A small brushed motor drives a toy quadcopter's rotor through one gear stage. Design the gear on the motor's shaft.

1. Ratio 7:1, into an acetal wheel of 63 teeth: module 0.3, 20 degrees, profile shift -0.35, teeth thinned by 0.07 mm for backlash. Centre distance is 10.83 mm.
2. Measured down from the motor's face, the wheel's teeth lie between 2.45 and 4.65 mm, and the wheel floats 0.3 mm either way.
3. The steel shaft is 1.00 mm across and stands out 5.2 mm. Its rear end can be backed while the gear goes on.
4. The gear must then pass through a 4.2 mm hole, and the wheel is slid into mesh from the shaft's free end.
5. Stall torque is 3 mN m; the motor's unloaded speed is 50,000 rpm.
6. 400,000 are needed a year.

Seven to one against 63 teeth means 9 teeth. So few would leave weak roots, so the profile is shifted out by 0.35, matching the wheel's opposite shift. The outside diameter becomes 3.51 mm, which passes the 4.2 mm hole.

Brass rod turns and hobs cleanly at this size, and runs well against acetal. The length is 3.2 mm, a millimetre more than the wheel, to cover its float. The free end's teeth are chamfered 0.3 mm, because the wheel enters there.

Stall torque asks for only 3 / 0.5 = 6 N of grip at the shaft's surface, so a press fit will do. Half the bore, 1.6 mm, is sized to 0.99 mm for the press. The other half is a 1.05 mm pilot with a countersunk mouth; it starts the pinion square on the shaft and halves the pressing length.

The part in CadQuery (millimetres):

```python
"""Pinion. z = 0 is its free end, flush with the shaft's end, 5.2 mm below the motor's face; +z points to the motor."""

import math
import cadquery as cq

GAP = 0.15  # width of the countersink round the pilot
PINION_PRESS = 0.01
LEAD = 0.3  # lead-in chamfers
MODULE = 0.3
PINION_TEETH = 9
SHIFT = 0.35
MOTOR_SHAFT = 1
PINION_L, PINION_BORE = 3.2, MOTOR_SHAFT - PINION_PRESS
PINION_PILOT = (1.05, 1.6)  # the wider half of its bore starts it square and halves the press


def teeth(count, shift, backlash):
    """An involute wheel's outline, 20 degrees, with a tooth on +x."""
    pitch, angle = MODULE * count / 2, math.radians(20)
    base, tip, root = pitch * math.cos(angle), pitch + MODULE * (1 + shift), pitch - MODULE * (1.25 - shift)
    involute = lambda r: math.tan(a := math.acos(min(base / r, 1))) - a
    half = lambda r: (MODULE * (math.pi / 2 + 2 * shift * math.tan(angle)) - backlash) / (2 * pitch) + involute(pitch) - involute(r)
    at = lambda r, a: (r * math.cos(a), r * math.sin(a))
    middle, step = (base + tip) / 2, 2 * math.pi / count
    outline = cq.Workplane("XY").moveTo(*at(root, -half(base)))
    for k in range(count):
        a = k * step
        if k:
            outline = outline.lineTo(*at(root, a - half(base)))
        outline = (
            outline.lineTo(*at(base, a - half(base)))
            .threePointArc(at(middle, a - half(middle)), at(tip, a - half(tip)))
            .lineTo(*at(tip, a + half(tip)))
            .threePointArc(at(middle, a + half(middle)), at(base, a + half(base)))
            .lineTo(*at(root, a + half(base)))
        )
    return outline.close()


# a cone chamfers the teeth at the free end
tip_radius = MODULE * (PINION_TEETH + 2 + 2 * SHIFT) / 2 - LEAD
cone = cq.Workplane(obj=cq.Solid.makeCone(tip_radius, tip_radius + PINION_L, PINION_L))

pinion = (
    teeth(PINION_TEETH, SHIFT, 0)
    .moveTo(0, 0)
    .circle(PINION_BORE / 2)
    .extrude(PINION_L)
    .intersect(cone)
    .faces(">Z")
    .workplane(origin=(0, 0, PINION_L))
    .cskHole(PINION_PILOT[0], PINION_PILOT[0] + 2 * GAP, 90, PINION_PILOT[1])
)

result = pinion
```
